Background: a toy's walking gearbox steps a motor down through several shafts. This compound gear sits on the last shaft but one. Positions are along its 2 mm steel pin, from the gearbox's middle plane.

- Driven by an acetal pinion: 10 teeth, module 0.5, 20°, from 1.5 to 8.4 mm, centres 10.5 mm apart. Ratio 3.2.
- A wheel of 7.9 mm radius beside that pinion ends at 1.5 mm.
- Drives an acetal gear: 36 teeth, module 0.5, from 2.3 to 5.1 mm, centres 11.5 mm apart. Ratio 3.6. That gear's hub, 5 mm across, goes on to 8.8 mm.
- The housing's bosses face each other at 2.0 and 8.3 mm.
- Teeth that do not mesh must pass by at least 0.5 mm.
- The driven gear turns at 60 rpm and takes up to 0.11 N m when a leg is held.
- 100,000 a year; light grease.

The ratios give a 32-tooth wheel and a 10-tooth pinion, moulded as one piece. Both neighbours are acetal, so this gear is PA6, to keep like off like.

The order along the pin follows from the gaps. The pinion runs from 2.1 to 5.7 mm and covers the driven gear's whole face. The wheel runs from 5.7 to 8.2 mm. It passes the driven gear's teeth by 0.6 mm and its hub by 11.5 − 8.4 − 2.5 = 0.6 mm. The pinion's end clears the neighbouring wheel by 0.6 mm. End play between the bosses is 0.2 mm.

The pinion's tooth is the loaded one: 110 N mm / 9 mm = 12 N. With a form factor of about 0.3, 12 / (2.8 × 0.5 × 0.3) = 29 MPa, and that only while the leg is held. The pinion's teeth are shifted outward by 0.3 module for a thicker root, and the wheel's inward. The bore is 2.1 mm, for free running on the pin.

The model, in FreeCAD:

```python
"""Third gear."""

import math
import FreeCAD as App
import Part
from FreeCAD import Vector

AXLE = 2

MODULE, TOOTH_SHIFT, TOOTH_THIN = 0.5, 0.3, 0.05
GEAR_PLAY = 0.1
PINION_TEETH = 10
THIRD_TEETH = 32
THIRD_X = (2.1, 5.7, 8.2)


def polar(radius, angle, x):
    return Vector(x, radius * math.cos(math.radians(angle)), radius * math.sin(math.radians(angle)))


def gear_face(teeth, shift, x):
    """Involute teeth of 20 degrees; the first points along y."""
    pitch, press = MODULE * teeth / 2, math.radians(20)
    base = pitch * math.cos(press)
    root = pitch + MODULE * (shift - 1.35)
    tip = pitch + MODULE * (shift + (0.95 if shift > 0 else 1.1))

    def involute(a):
        return math.tan(a) - a

    def half(r):
        return math.degrees((math.pi / 2 + 2 * shift * math.tan(press) - TOOTH_THIN / MODULE) / teeth
                            + involute(press) - involute(math.acos(min(base / r, 1))))

    edges = []
    for k in range(teeth):
        a, b = 360 * k / teeth, 360 * (k + 1) / teeth
        up, down = ([polar(r, a + s * half(r), x) for r in (base, (base + tip) / 2, tip)] for s in (-1, 1))
        floor = [down[0], polar(root, a + half(base), x), polar(root, b - half(base), x), polar(base, b - half(base), x)]
        edges += [Part.Arc(*up).toShape(), Part.makeLine(up[2], down[2]), Part.Arc(*down[::-1]).toShape()]
        edges += [Part.makeLine(p, q) for p, q in zip(floor, floor[1:])]
    return Part.Face(Part.Wire(edges))


def toothed(teeth, low, high):
    """Pinions are shifted out and wheels in, so that no pinion is undercut."""
    shift = TOOTH_SHIFT if teeth <= PINION_TEETH else -TOOTH_SHIFT
    return gear_face(teeth, shift, low).extrude(Vector(high - low, 0, 0))


def gear_bore(ends):
    return Part.makeCylinder((AXLE + GEAR_PLAY) / 2, ends[2] - ends[0] + 2, Vector(ends[0] - 1, 0, 0), Vector(1, 0, 0))


gear = toothed(PINION_TEETH, *THIRD_X[:2]).fuse(toothed(THIRD_TEETH, *THIRD_X[1:]))
gear = gear.cut(gear_bore(THIRD_X))

result = gear
Part.show(result)
```
